Six of these join the beater of a soft serve freezer together inside a barrel of 47.5 mm radius, which makes 1,800 a year. Measured from the beater's axis, each sits on a 20 mm shaft, holds a helix of 10 mm round rod whose centreline runs at 41.5 mm radius, and on the opposite side carries a scraper 5 mm thick that lies between 37 and 42 mm and must stay free to float; the scraper's slot measures 8.6 mm along the axis and 13 mm across. The motor can reach 65 N m at the beater, shared by all six, and the part works in milk mix at −9 °C, is washed daily, and should leave the product room to pass.

Each spider is a flat arm with two different ends, which suits laser cutting from 8 mm plate: at 1,800 a year it needs no tooling, and the thickness fits the scraper's 8.6 mm slot with 0.6 mm of play. I use stainless 304. Welding heat would spoil a passivated surface, so the beater is pickled and passivated once the spiders are welded in, before the scrapers go on.

The horn ends at 36.2 mm, 0.3 mm short of the rod, which leaves a gap for the weld. Opposite, a tongue 10 mm wide enters the 13 mm slot, so the scraper can tilt onto the wall and take up its own wear. The tongue ends at 43 mm, 1 mm beyond the scraper and well clear of the barrel. The shoulder behind it stops at 36.5 mm, so it doesn't press the scraper outward.

At 65 N m each tongue sees 65 / 6 / 0.0395 = 274 N, 3 mm from its root: about 6 MPa. The 20.2 mm bore slips over the shaft for welding, with 8.9 mm of metal left beside it. Both arms taper outward to let the product through.

The part in CadQuery (millimetres):

```python
"""Spider."""

import cadquery as cq

SHAFT_D = 20
BEATER_HELIX = (10, 41.5, 80, 3)
SPIDER_T, SPIDER_REACH, TONGUE = 8, 37, 10
BLADE_T = 5

# the helix is welded to its horn, and a blade lies loose on its tongue
horn, shoulder = BEATER_HELIX[1] - BEATER_HELIX[0] / 2 - 0.3, SPIDER_REACH - 0.5
half = [(-horn, 5), (-8, 19), (8, 19), (shoulder, 10), (shoulder, TONGUE / 2), (SPIDER_REACH + BLADE_T + 1, TONGUE / 2)]

spider = (
    cq.Workplane("XZ")
    .polyline(half + [(x, -z) for x, z in reversed(half)])
    .close()
    .extrude(SPIDER_T / 2, both=True)
    .edges("|Y")
    .fillet(1)
    .faces("<Y")
    .workplane(origin=(0, 0, 0))
    .hole(SHAFT_D + 0.2)
)

result = spider
```
